- Closes the underside of a three-wheeled indoor robot; carries no robot weight. Datum: floor and vertical axis, angles from the front, mm.
- Chassis plate: underside 76 high, six M4 tapped holes at radius 135, at ±22°, ±98° and ±142°.
- A trim ring sits on top: lower edge 70 high, radius 196.2 inside and 197.5 outside.
- Wheels: radius 50, axles 50 high, at 60°, 180° and 300°, between radii 137.5 and 174.5.
- Drop sensors at ±32°, ±88° and ±152°: two lenses 11 apart, aperture 3, at radius 180 and 45 high, looking outward 50° from plumb with a 25° cone. Windows are bonded inside, up to 14 along the beam, on a 4 mm landing.
- Two charging contacts, 4 mm stems, 60 either side and 125 behind the axis; faces 15 to 25 high.
- Passes over 15 mm sills; gets knocked.
- 3,000 a year.

The tub is a shallow ABS dish with a 2.8 mm wall, injection moulded. Its side widens all the way from radius 172 at the bottom to 197.5 at the rim, so it leaves the mould without slides. The underside is 22 mm high, 7 mm above the worst sill.

The chassis is 54 mm above the underside, so six hollow wells rise to it. Each has its screw seat at the top and takes a driver from below. A tapered 2 mm lip of 196 mm radius centres the trim ring.

The wheel openings are 98 × 44 mm. Where a wheel passes through the tub's floor it is 86 mm long, which leaves 6 mm at each end, and 3.5 mm at each side.

The sensor openings cut through the lower corner, where the beam leaves. The beam passes the wall's outer face 16.2 mm along and 35 mm up, where half its width is 5.5 + 1.5 + 16.2 × tan 12.5° = 10.6 mm. The openings are 21 mm wide at the top and widen slightly downward for release; at that height they are 21.5 mm wide, which leaves the beam only about 0.1 mm at each side. That is too little: the 4.5 mm holes for the M4 screws alone let the tub sit 0.25 mm off, and its edge then cuts into the beam. The openings must become 23 mm wide at the top (`NOTCH_W = 23`), which leaves 1.1 mm at each side, and the windows 2 mm wider to keep their landing.

The model, in CadQuery:

```python
"""Tub."""

import math
import cadquery as cq

WALL = 2.8
CLEAR = {2.9: 3.4, 3: 3.4, 3.5: 4, 4: 4.5, 4.2: 4.7, 6: 6.4}
BASE_R = 197.5
TUB_Z = 22
RING_Z = 70
TUB = [(172, TUB_Z), (182, 25), (192, 34), (196.3, 50), (BASE_R, RING_Z)]
NOTCH_W, NOTCH_Z, NOTCH_R, NOTCH_ANGLES = 21, 48, 170, (32, -32, 88, -88, 152, -152)  # one on each side of each wheel
CHASSIS_Z = 76
TUB_WELLS, TUB_WELL_R = (22, -22, 98, -98, 142, -142), 135
CONTACTS = [(60, 125), (-60, 125)]
WHEEL_ANGLES = (60, 180, 300)
TRACK_R = 156
Z = cq.Vector(0, 0, 1)


def sin(angle):
    return math.sin(math.radians(angle))


def cos(angle):
    return math.cos(math.radians(angle))


def about(r, angle, z=0):
    """The point that far from the middle and that far round from the front."""
    return cq.Vector(r * sin(angle), -r * cos(angle), z)


def peg(at, way, length, d, draft=0):
    """A round post or hole, d across at its start, that widens by the draft."""
    if draft:
        return cq.Solid.makeCone(d / 2, d / 2 + length * math.tan(math.radians(draft)), length, at, way)
    return cq.Solid.makeCylinder(d / 2, length, at, way)


def beside(points, depth):
    """A curve that runs at that depth to the left of the given one."""
    curve = cq.Edge.makeSpline([cq.Vector(*p) for p in points])
    moved = [curve.positionAt(k / 10) + Z.cross(curve.tangentAt(k / 10)) * depth for k in range(11)]
    return [(p.x, p.y) for p in moved]


def well(at, way, length, share):
    """A screw well whose seat lies at that point: its outside (share 0), or its hollow (share 1)."""
    return peg(at + way * (WALL * share), way, length, 14.4 - 4.4 * share, 1)


def tub_body(depth=0, top=RING_Z):
    line = beside(TUB, depth)
    line = [(line[0][0], TUB_Z + depth), *line[1:-1], (line[-1][0], RING_Z)]
    outline = (
        cq.Workplane("XZ")
        .moveTo(0, TUB_Z + depth)
        .lineTo(*line[0])
        .spline(line[1:], parameters=[float(k) for k in range(len(line))], includeCurrent=True)
    )
    if top > RING_Z:
        outline = outline.lineTo(line[-1][0] + 0.03 * (top - RING_Z), top)
    return outline.lineTo(0, top).close().revolve(360, (0, 0, 0), (0, 1, 0))


def notch(angle):
    """The opening for a drop sensor."""
    half = NOTCH_W / 2
    return (
        cq.Workplane("XZ", origin=(0, -NOTCH_R, 0))
        .polyline([(-half - 1, TUB_Z - 30), (half + 1, TUB_Z - 30), (half, NOTCH_Z), (-half, NOTCH_Z)])
        .close()
        .extrude(BASE_R + 10 - NOTCH_R)
        .rotate((0, 0, 0), (0, 0, 1), angle)
    )


def wheel_arch(angle, half, inner, outer):
    return (
        cq.Workplane("XY", origin=(0, -(inner + outer) / 2, 0))
        .rect(2 * half, outer - inner)
        .extrude(100)
        .edges("|Z")
        .fillet(5)
        .rotate((0, 0, 0), (0, 0, 1), angle)
    )


tub = tub_body()
tub = tub.union(cq.Workplane(obj=peg(Z * RING_Z, Z, 2, 2 * (BASE_R - 1.5), -20)))  # tapered lip for the trim ring
tub = tub.cut(tub_body(WALL, RING_Z + 5))

seats = [about(TUB_WELL_R, a, CHASSIS_Z) for a in TUB_WELLS]
for p in seats:
    tub = tub.union(cq.Workplane(obj=well(p, -Z, CHASSIS_Z - TUB_Z - 1, 0)))
for p in seats:
    tub = tub.cut(cq.Workplane(obj=well(p, -Z, CHASSIS_Z, 1)))
    tub = tub.cut(cq.Workplane(obj=peg(p, -Z, 4, CLEAR[4])))
tub = tub.cut(cq.Workplane("XY").pushPoints(CONTACTS).circle(CLEAR[4] / 2).extrude(30))

for a in WHEEL_ANGLES:
    tub = tub.cut(wheel_arch(a, 49, TRACK_R - 22, TRACK_R + 22))
for a in NOTCH_ANGLES:
    tub = tub.cut(notch(a))

result = tub
```
